Datum: middle of a pod's door; z inward from its face, mm.

- Presses the front edges of 25 wafers when the door shuts, with 1 to 3 N each. Must not scratch or shed.
- Seated wafers: radius 150, axis at z 168, mid-planes from y −120.9 at pitch 10. Before that they lie 2 nearer the door and 1.2 lower.
- Recess in the door: 112 x 265, floor z 6.8. Ribs at y ±15, ±45 and ±75 rise to z 13 on both sides, with slots 1.8 wide at x ±50.4 down to the floor.
- Four pins, 3.15 across, at (±38, ±126.8) on bosses at z 13; heads start at z 14.8.
- A 2 wide key at x 20, y −131 to −133.5, up to z 14.8, must stop upside-down fitting.
- Renewed by hand; dried at 70 °C. 30,000 a year.

Each wafer gets its own pair of spring fingers, so one thick or missing wafer does not unload the rest. PEEK is clean against silicon and keeps its spring; the part is one moulding.

The tips sit at x ±23.5, where a seated edge lies at z 19.9. Their free V floors stand at z 24.6, so they give way by 4.7 mm in all, partly in the bars and door. A finger is 3.6 mm wide and 1 mm thick at its root, 22.5 mm from the tip. With PEEK's modulus of 3,700 MPa an even, straight one would have a rate of 3 × 3,700 × 0.30 / 22.5³ = 0.29 N/mm; the arc thins to 0.6 mm at the tip, which leaves about 0.8 of that, 0.23 N/mm. Bent by the whole 4.7 mm it presses with 1.1 N and sees 24.7 N mm / 0.6 mm³ = 41 MPa. The wide V catches a wafer that still lies 1.2 mm low.

Keels under the side bars stand in the ribs' slots with 0.05 mm of play and keep the bars from rolling. The lower pin slots lie across and set the height; the upper ones run upright and allow for growth. Small nubs centre the ends, and one meets the key if reversed.

A lone wafer, for which bars and door hardly give, gets 2 × 1.1 = 2.2 N; if its fingers bend by only 3 mm, a wafer still gets 1.4 N. Both lie within the 1 to 3 N allowed. Fingers 1.5 mm thick would be 3.4 times as stiff and press with 4.7 to 7.4 N, well over the limit; at 0.9 mm the softer case would fall to 1.0 N, with nothing in hand for PEEK's creep.

CAD program (CadQuery, mm):

```python
"""Wafer retainer."""

import math
import cadquery as cq

MID = 166.5
DRAFT = 0.6
PEG_D = 3
WAFERS, PITCH, FIRST_WAFER, WAFER_T = 25, 10, 44, 0.775
LEVELS = [FIRST_WAFER + PITCH * i for i in range(WAFERS)]
SEAT_LIFT = 1.2
RECESS_Z = 6.8
RETAINER_Z = 13
RETAINER_T = 1.8
RETAINER_PIN = (38, 126.8)
BAR_X, BAR_Z, BAR_EDGE = 46, 18, 55.5  # a side bar: inner face, ridge, and the foot of its slope
END_Y, END_T, END_Z, NUB_X, NUB_Y = 130, 1.5, 22.5, 47, 131.8  # end bars, and the three nubs on each
FINGER_Z, FINGER_W, FINGER_T = 22.5, 3.6, 1  # the last, measured along Z, sets the push on a wafer: 1.4 to 2.2 N a pair
TIP_X, TIP, TIP_V = 23.5, (5.4, 8, 6), 2.1  # wide, long, high; the seated wafers push the V's floor back 4.7 mm
TABS, TAB_T = [(-42, -8), (8, 42), (58, 92), (108, END_Y), (-92, -58), (-END_Y, -108)], 1.6
KEEL_X = 50.4
KEY_AT = 20


def oblong(d, play, z0, z1):
    """A drafted slot along X, d wide at z0."""
    plane = cq.Plane((0, 0, z0), (1, 0, 0), (0, 0, z1 - z0))
    return cq.Workplane(plane).slot2D(play + d, d).extrude(abs(z1 - z0), taper=DRAFT)


def rib(a, b, thick, z0, z1):
    """A drafted wall from a to b, with its root at z0."""
    a, b = cq.Vector(*a), cq.Vector(*b)
    plane = cq.Plane((a + b) * 0.5 + cq.Vector(0, 0, z0), b - a, (0, 0, z1 - z0))
    return cq.Workplane(plane).rect((b - a).Length, thick).extrude(abs(z1 - z0), taper=DRAFT)


def finger_side(low, high, width):
    """A finger seen from its side, between two heights over its underside: an arc that rises from the bar to the tip."""
    neck_x = TIP_X + TIP[0] / 2
    run, rise = BAR_X - neck_x, FINGER_Z - RETAINER_Z
    half = math.atan2(rise, run)  # half the arc's angle; it leaves the bar level
    radius = run / math.sin(2 * half)
    mid_x = BAR_X - radius * math.sin(half)
    mid_z = RETAINER_Z + radius * (1 - math.cos(half))
    return (
        cq.Workplane("XZ")
        .moveTo(BAR_X + 1, RETAINER_Z + low)
        .lineTo(BAR_X, RETAINER_Z + low)
        .threePointArc((mid_x, mid_z + low), (neck_x, FINGER_Z + low))
        .lineTo(TIP_X, FINGER_Z + low)
        .lineTo(TIP_X, FINGER_Z + high)
        .lineTo(neck_x, FINGER_Z + high)
        .threePointArc((mid_x, mid_z + high), (BAR_X, RETAINER_Z + high))
        .lineTo(BAR_X + 1, RETAINER_Z + high)
        .close()
        .extrude(width / 2, both=True)
    )


def pin_ear():
    """The ear for the upper right pin."""
    x, y, r = *RETAINER_PIN, 3
    return (
        cq.Workplane("XY", origin=(0, 0, RETAINER_Z))
        .polyline([(x - r - 0.5, y - r), (BAR_X + 1, y - r), (BAR_X + 1, END_Y), (x - r - 0.5, END_Y)])
        .close()
        .extrude(RETAINER_T)
        .edges("|Z and <X and <Y")
        .fillet(r - 0.5)
    )


def make_finger():
    wide, long, high = TIP
    notch = (  # V for the wafer's edge
        cq.Workplane("YZ", origin=(TIP_X, 0, 0))
        .polyline([
            (0.3, FINGER_Z + TIP_V),
            (3.4, FINGER_Z + high),
            (-3.4, FINGER_Z + high),
            (-0.3, FINGER_Z + TIP_V),
        ])
        .close()
        .extrude(wide, both=True)
    )
    return (
        oblong(wide, long - wide, FINGER_Z, FINGER_Z + high)
        .faces(">Z")
        .edges()
        .fillet(2.2)
        .rotate((0, 0, 0), (0, 0, 1), 90)
        .translate((TIP_X, 0, 0))
        .cut(notch)
        .union(finger_side(0, FINGER_T, FINGER_W))
    )


def make_bar():
    z, back = RETAINER_Z, BAR_X + RETAINER_T
    roof = [(BAR_X, z), (BAR_X + 0.06, BAR_Z), (back + 0.8, BAR_Z), (BAR_EDGE - 1.5, z + 1.5), (BAR_EDGE - 0.02, z + 1.5), (BAR_EDGE, z)]
    bar = (
        cq.Workplane("XZ")
        .polyline([*roof, (BAR_EDGE - 2.3, z), (back, BAR_Z - 1.6), (back - 0.05, z)])
        .close()
        .extrude(END_Y, both=True)
    )
    for x, height, r in ((BAR_X + 0.06, BAR_Z, 1.2), (back + 0.8, BAR_Z, 2), (back, BAR_Z - 1.6, 0.5)):
        bar = bar.edges(cq.selectors.NearestToPointSelector((x, 0, height))).fillet(r)
    return bar


def make_retainer():
    z = RETAINER_Z
    body = make_bar()
    for a, b in TABS:  # they centre it in the recess
        tab = oblong(TAB_T, b - a - TAB_T, z + 0.5, END_Z).faces(">Z").edges().fillet(0.5)
        body = body.union(
            tab.rotate((0, 0, 0), (0, 0, 1), 90).translate((BAR_EDGE - TAB_T / 2 - 0.05, (a + b) / 2, 0))
        )
    body = body.union(rib((KEEL_X, -END_Y), (KEEL_X, END_Y), RETAINER_T, z + 2.4, RECESS_Z + 0.1))  # its keel

    # end bars, ears and nubs
    end = rib((-1, END_Y), (BAR_EDGE - 0.5, END_Y), END_T, z, END_Z).union(pin_ear())
    for x in (0, NUB_X):
        end = end.union(rib((x, END_Y), (x, NUB_Y), 2.8, z, END_Z))
    body = body.union(end).union(end.mirror("XZ"))
    body = body.union(rib((KEY_AT, END_Y), (KEY_AT, NUB_Y), 2, z, z + RETAINER_T))  # upside down it would meet the key in the recess

    # the lower slots lie across, and set its height
    x, y = RETAINER_PIN
    slot = oblong(PEG_D + 0.3, 0.6, z + RETAINER_T, z)
    body = body.cut(slot.translate((x, -y, 0)))
    body = body.cut(slot.rotate((0, 0, 0), (0, 0, 1), 90).translate((x, y, 0)))

    finger = make_finger().val()
    fingers = (
        cq.Workplane("XY")
        .pushPoints([(0, level + WAFER_T / 2 + SEAT_LIFT - MID) for level in LEVELS])
        .eachpoint(lambda loc: finger.moved(loc))
    )
    body = body.union(fingers)

    # the right half, and its mirror image
    left = cq.Workplane("YZ").rect(300, 100).extrude(-10)
    return body.cut(left).mirror("YZ", union=True)


result = make_retainer()
```
